This part carries a 3.5 kg motor drive on its cabinet panel and cools it. Axes from the front's bottom centre: x right, y back, z up; places are y/z.

- Panel, y 205: M5 at x ±39, z 5.5 and 229.5.
- Power module, 34 x 85, about 100 W: base x -12, centre 142/125, M4 78 apart upright. Its leads, 2.85 mm above its base, need 6 mm to bare earthed metal; a 0.25 mm insulating sheet covers the plate round the module's pad.
- Power board, underside x -1.6: M3 at 44/109.5, 44/197, 184/76, 184/158, 84/40, 184/43, 60/223, 184/223.5.
- Terminal strip, seat x -14.5: M3 at 26/42 and 26/188.
- Braking resistor, 40 x 140, 150 C: left side, centre 82/118, M4 128 apart.
- 60 mm fan, 25 deep, blowing up, middle x -10, y 132, outlet z 33: M4 at x -35, y 107 and 157. A hood turns the air on the plate's right through a window in it, y 112 to 152, up to z 55.
- Earth: two M4, front, x -26.5 and -16.5, z 10.
- Left shell, wall x -41.8: M3 at x -39, 46/28, 46/207, 192/28 and 192/207.
- Right shell: two latches, 5 wide, at y 74, pass inside the top and bottom edges, 2.3 mm thick there, and hook at x -21.
- Resistor leads: grommet for a 16 mm hole in 2 mm, at 70/207.
- Passing the plate's front edge: terminal strip, to y 33, z 47.5 to 182.5; door catches, to y 15, near z 40 and 190; 3 mm light pipe at 20/213.

4000 a year.

So many seats on one cooled body call for a casting, and 4000 a year pays for the die. A380 is cast, and only the module's pad, earth tab, fan seats and screw holes are machined.

A 5 mm plate stands upright behind the board, with a back plate across its rear edge. The upper panel holes are round and the lower ones open slots, so the drive can be set down on two screws first.

Ten fins, 21 mm high and 156 mm long, stand 7.4 mm apart behind the module. They offer 10 x 2 x 21 x 156 = 65 500 mm² to the air; the temperature rise is to be tested. An eleventh and a wall at y 56 make a duct that takes in the resistor too, which stands 3 mm off the plate on bosses.

The module's pad, 26 mm wide, ends 4 mm inside the module's sides, away from its leads: 2.85 + 4 = 6.85 mm round the module's edge. The plate itself is only 2.5 + 2.85 = 5.35 mm from them, short of 6 mm, so the drive must not run without the insulating sheet.

CAD program (CadQuery, mm):

```python
"""Heat sink."""

import math
import cadquery as cq

STOCK = 0.5  # machining stock on die castings
BOARD_T = 1.6
PITCH = {3: 0.5, 4: 0.7, 8: 1.25, 12: 1.75}
TAPS = {"earth": 8.5, "cover": 10, "wing": 7, "power socket": 7.5, "encoder socket": 5.5, "post": 7.5, "module": 8.5, "resistor": 7, "strip": 7}  # depths of thread
WIDTH, HEIGHT, DEPTH = 88, 235, 205
SIDE, MIDDLE = WIDTH / 2, HEIGHT / 2
WALL, SEAM, FRONT_D, BACK_T = 2.2, 0.15, 13, 4.6
SHELL_Y = (FRONT_D + SEAM, DEPTH - BACK_T - SEAM)
SPINE_X, SPINE_W, SPINE_T, PLATE_T = -17, 8, 2.3, 5
PLATE_X = (SPINE_X - PLATE_T / 2, SPINE_X + PLATE_T / 2)
PANEL_X, PANEL_Z, PANEL_HOLE_D, BACK_CORNER = (-39, 39), 5.5, 5.5, 2  # four M5 screws, so far from the back plate's ends
SINK_FIN_Y, SINK_FIN_PITCH, SINK_FINS, SINK_FIN_Z, SINK_FIN_H, SINK_FIN_T = 108, 7.4, 11, (58, 214), 21, 2.8
DUCT_Y, DUCT_Z = 56, (36, 228)  # a wall and two shelves shut the fan's air in round the fins and the resistor
EARTH_TAB, EARTH_TAB_AT, EARTH_FACE, EARTH_PITCH = (19, 10), (-21.5, 10), -0.5, 10  # the tab stands proud, so that ring lugs lie flat
FAN, FAN_T, FAN_PITCH, FAN_AT = 60, 25, 50, (-10, 132, 33)  # outlet face
FAN_SCREWS = [(FAN_AT[0] - FAN_PITCH / 2, y) for y in (FAN_AT[1] - FAN_PITCH / 2, FAN_AT[1] + FAN_PITCH / 2)]
FAN_LUG, FAN_WINDOW = (9, 10), (40, 22)
MODULE_AT = (142, 125)
MODULE_X = -12
MODULE_HOLES = 78
MODULE_SCREWS = [(MODULE_AT[0], MODULE_AT[1] + s * MODULE_HOLES / 2) for s in (-1, 1)]
MODULE_PAD = (26, 90)  # narrower than the module, which keeps 6 mm between its leads and the pad; the insulating sheet covers the plate, which is nearer
RESISTOR_AT = (82, 118)
RESISTOR_HOLES = 128
RESISTOR_LIFT = 3
RESISTOR_SCREWS = [(RESISTOR_AT[0], RESISTOR_AT[1] + s * RESISTOR_HOLES / 2) for s in (-1, 1)]
RESISTOR_X = PLATE_X[0] - RESISTOR_LIFT
SHELL_SCREWS, SHELL_POST_X = [(y, z) for y in (46, 192) for z in (28, HEIGHT - 28)], -39
STANDOFFS = [(44, 109.5), (44, 197), (184, 76), (184, 158)]
BOARD_SCREWS = [(84, 40), (184, 43), (60, 223), (184, 223.5)]
LEAD_HOLE_AT = (70, 207)
GROMMET = dict(hole=16, panel=2, bore=11, flange=19, lip=2)
STRIP_AT = (26, 115)
STRIP_PITCH = 11
STRIP_Y = (4, 33)
STRIP_EAR = 11
STRIP_POLES = "L1C L2C L1 L2 L3 P D C N U V W".split()  # from the top: control supply, mains, link and brake, motor
STRIP_L = len(STRIP_POLES) * STRIP_PITCH + 3
STRIP_SCREWS = [(STRIP_AT[0], STRIP_AT[1] + s * (STRIP_L + STRIP_EAR) / 2) for s in (-1, 1)]
TOOLING_HOLES = [(88, 14), (180, 14), (92, 222), (170, 222)]  # they hold the casting on the mill
LATCH_Y = 74
LATCH_W = 5
LAMP_AT = (-36, 213)
LAMP_Y = 20
PIPE_D = 3
DOOR_Z = (41.5, 188)
KEEPER_H = 10


def slope(length, degrees):
    return length * math.tan(math.radians(degrees))


def span(x, y, z):
    """A block between three pairs of coordinates."""
    (x0, x1), (y0, y1), (z0, z1) = sorted(x), sorted(y), sorted(z)
    return cq.Workplane("XY").box(x1 - x0, y1 - y0, z1 - z0, centered=False).translate((x0, y0, z0))


def about(middle, size):
    return middle - size / 2, middle + size / 2


def tap_drill(d):
    return {3: 2.5, 4: 3.3, 8: 6.8, 12: 10.2}[d]


def drill_depth(d, depth):
    return depth + 3 * PITCH[d]


def tapped(d, depth):
    """A blind tapped hole from z = 0 down: thread, three pitches of drilled hole, drill point."""
    core, end = tap_drill(d) / 2, drill_depth(d, depth)
    points = [(0, 1), (d / 2, 1), (d / 2, -depth), (core, -depth), (core, -end), (0, -end - slope(core, 20))]
    return cq.Workplane("XZ").polyline(points).close().revolve(360, (0, 0, 0), (0, 1, 0)).val()


def facing(at, way):
    """A place on a face that looks that way."""
    return cq.Plane(origin=at, normal=way).location


EARTH_SCREWS = [(EARTH_TAB_AT[0] + s * EARTH_PITCH / 2, EARTH_TAB_AT[1]) for s in (-1, 1)]


def across(x, way=1):
    """Places on a face at x, from (y, z) points."""
    return lambda points: [facing((x, y, z), (way, 0, 0)) for y, z in points]


def placed(shape, places):
    """Copies of a solid at these places."""
    return cq.Workplane("XY").newObject([shape.moved(place) for place in places])


def both_ends(z):
    return z, HEIGHT - z


def drafted(x, length, taper, at, size, radius=0):
    """A block on the YZ plane at x, centred at (y, z), that narrows along its length."""
    inset = slope(abs(length), taper)
    near = cq.Sketch().rect(*size)
    far = cq.Sketch().rect(size[0] - 2 * inset, size[1] - 2 * inset)
    if radius:
        near = near.vertices().fillet(radius)
        far = far.vertices().fillet(radius - inset)
    return (
        cq.Workplane("YZ", origin=(x, *at))
        .placeSketch(near, far.moved(cq.Location((0, 0, length))))
        .loft(ruled=True)
    )


def drafted_both(length, taper, at, size, radius=0):
    """The same, both ways from the parting plane."""
    return drafted(SPINE_X, length, taper, at, size, radius).union(drafted(SPINE_X, -length, taper, at, size, radius))


def drafted_slot(plane, length, d, depth, taper, angle=0):
    inset = 2 * slope(abs(depth), taper)
    return (
        plane.slot2D(length, d, angle)
        .workplane(offset=depth)
        .slot2D(length - inset, d - inset, angle)
        .loft(ruled=True)
    )


def heat_sink_casting():
    left, right = PLATE_X
    front, back = SHELL_Y[0] + 0.3, DEPTH - 1
    centre = (front + back) / 2
    ledge = WALL + 0.2
    half = PLATE_T / 2

    # plate, with room for terminal strip, door catches, light pipe and fan, and the window for the hood's air
    casting = (
        drafted_both(half, 2, (centre, MIDDLE), (back - front, HEIGHT - 2))
        .cut(drafted_both(half, -2, (front, STRIP_AT[1]), (2 * (STRIP_Y[1] + 2 - front), STRIP_L + 2), 2))
        .cut(drafted_both(half, -2, (front, STRIP_AT[1]), (KEEPER_H + 1, DOOR_Z[1] - DOOR_Z[0] + 6), 2))
        .cut(drafted_both(half, -2, (FAN_AT[1], FAN_AT[2] - FAN_T / 2 + 0.25), (FAN + 14, FAN_T + 2.5)))
        .cut(drafted_both(half, -2, FAN_AT[1:], (FAN_WINDOW[0], 2 * FAN_WINDOW[1]), 3))
    )
    for way in (-1, 1):
        lamp = cq.Workplane("YZ", origin=(SPINE_X, front, LAMP_AT[1]))
        casting = casting.cut(drafted_slot(lamp, 2 * (LAMP_Y - front) + 2 * PIPE_D, 2 * PIPE_D, way * half, -2))
        for r, points in ((GROMMET["hole"] / 2, [LEAD_HOLE_AT]), (2.75, TOOLING_HOLES)):
            hole = cq.Solid.makeCone(r, r + slope(half, 2), half)
            casting = casting.cut(placed(hole, across(SPINE_X, way)(points)))

    # the plate is thinned for the grommet
    recess = cq.Solid.makeCone(GROMMET["flange"] / 2 + 1, GROMMET["flange"] / 2 + 1.5, half)
    for way in (-1, 1):
        casting = casting.cut(placed(recess, across(SPINE_X + way * GROMMET["panel"] / 2, way)([LEAD_HOLE_AT])))

    for z in both_ends(ledge + 1.2):  # ledges under the shells
        casting = casting.union(drafted_both(SPINE_W / 2 + 2.5, 2, (centre, z), (back - front - 0.4, 2.4)))
    for z in both_ends(2):  # spine
        casting = casting.union(drafted_both(SPINE_W / 2, 2, (centre, z), (back - front, 4)))
    for z in both_ends(SPINE_T + 2.5):
        casting = casting.cut(drafted_both(SPINE_W, -2, (LATCH_Y, z), (LATCH_W + 1.5, 5)))

    for edge in (-SIDE, SIDE):  # back plate
        thinner = slope(abs(edge - SPINE_X), 1)
        casting = casting.union(
            cq.Workplane("YZ", origin=(SPINE_X, DEPTH - BACK_T / 2, MIDDLE))
            .rect(BACK_T, HEIGHT)
            .workplane(offset=edge - SPINE_X)
            .center(thinner / 2, 0)
            .rect(BACK_T - thinner, HEIGHT - 1.2 * thinner)
            .loft(ruled=True)
        )
    casting = casting.edges("|Y").edges("<X or >X").fillet(BACK_CORNER)
    for x in PANEL_X:  # the drive is set down on its two lower screws
        slot_d = PANEL_HOLE_D + 0.3
        plane = cq.Workplane("XZ", origin=(x, DEPTH, 0))
        casting = casting.cut(drafted_slot(plane, 2 * PANEL_Z + slot_d, slot_d, BACK_T, 2, 90))

    for edge in about(EARTH_TAB_AT[0], EARTH_TAB[0]):  # earth tab
        at = (EARTH_FACE - 0.7 + (front + 3) / 2, EARTH_TAB_AT[1])
        casting = casting.union(drafted(SPINE_X, edge - SPINE_X, 1.5, at, (front + 3, EARTH_TAB[1])))

    last = SINK_FIN_Y + (SINK_FINS - 1) * SINK_FIN_PITCH
    for k in range(SINK_FINS - 1):  # fins; the last is the duct's rear wall
        at = (SINK_FIN_Y + k * SINK_FIN_PITCH, sum(SINK_FIN_Z) / 2)
        casting = casting.union(drafted(left, -SINK_FIN_H, 1.5, at, (SINK_FIN_T, SINK_FIN_Z[1] - SINK_FIN_Z[0])))
    for wall, (_, lug), top in zip((DUCT_Y, last), FAN_SCREWS, (DUCT_Z[1], SINK_FIN_Z[1])):
        bottom = DUCT_Z[0] - SINK_FIN_T / 2
        upright = drafted(left, -SINK_FIN_H, 1.5, (wall, (bottom + top) / 2), (SINK_FIN_T, top - bottom))
        shelf = drafted(left, -SINK_FIN_H, 1.5, ((wall + lug) / 2, DUCT_Z[0]), (abs(wall - lug), SINK_FIN_T))
        casting = casting.union(upright.union(shelf))

    for _, y in FAN_SCREWS:  # fan lugs
        at = (y, FAN_AT[2] - 0.9 + (FAN_LUG[1] + 0.9) / 2)
        casting = casting.union(drafted(SPINE_X, left - SINK_FIN_H - SPINE_X, 1.5, at, (FAN_LUG[0], FAN_LUG[1] + 0.9)))

    # module pad
    casting = casting.union(drafted(right, MODULE_X + STOCK - right, 5, MODULE_AT, MODULE_PAD, 3))

    # screw bosses and posts
    for r0, r1, height, places in (
        (3.5, 3.2, 6, across(left, -1)(MODULE_SCREWS)),
        (3.7, 3.4, 6, across(left, -1)(STRIP_SCREWS)),
        (4.3, 4.1, RESISTOR_LIFT, across(left, -1)(RESISTOR_SCREWS) + across(right)(RESISTOR_SCREWS)),
        (3.9, 3.2, left - SHELL_POST_X, across(left, -1)(SHELL_SCREWS)),
        (3.7, 3.2, -BOARD_T - right, across(right)(STANDOFFS + BOARD_SCREWS)),
    ):
        casting = casting.union(placed(cq.Solid.makeCone(r0, r1, height), places))
    return casting


sink = (
    heat_sink_casting()
    .cut(span((MODULE_X, MODULE_X + 1), about(MODULE_AT[0], MODULE_PAD[0]), about(MODULE_AT[1], MODULE_PAD[1])))
    .cut(span((-SIDE, 0), (EARTH_FACE - 1, EARTH_FACE), (0, MIDDLE)))
)
for _, y in FAN_SCREWS:
    sink = sink.cut(span((-SIDE, SPINE_X + STOCK), about(y, FAN_LUG[0] + 1), (FAN_AT[2] - 1, FAN_AT[2])))

sink = (
    sink.cut(placed(tapped(3, TAPS["post"]), across(-BOARD_T)(STANDOFFS + BOARD_SCREWS)))
    .cut(placed(tapped(4, TAPS["module"]), across(MODULE_X)(MODULE_SCREWS)))
    .cut(placed(tapped(3, TAPS["strip"]), across(PLATE_X[1])(STRIP_SCREWS)))
    .cut(placed(tapped(4, TAPS["resistor"]), across(RESISTOR_X, -1)(RESISTOR_SCREWS)))
    .cut(placed(tapped(3, TAPS["post"]), across(SHELL_POST_X, -1)(SHELL_SCREWS)))
    .cut(placed(tapped(4, TAPS["earth"]), [facing((x, EARTH_FACE, z), (0, -1, 0)) for x, z in EARTH_SCREWS]))
    .cut(cq.Workplane("XY", origin=(0, 0, FAN_AT[2])).pushPoints(FAN_SCREWS).circle(2).extrude(FAN_LUG[1]))
    .cut(
        cq.Workplane("XZ", origin=(0, DEPTH, 0))
        .pushPoints([(x, HEIGHT - PANEL_Z) for x in PANEL_X])
        .circle(PANEL_HOLE_D / 2)
        .extrude(BACK_T)
    )
)

result = sink
```
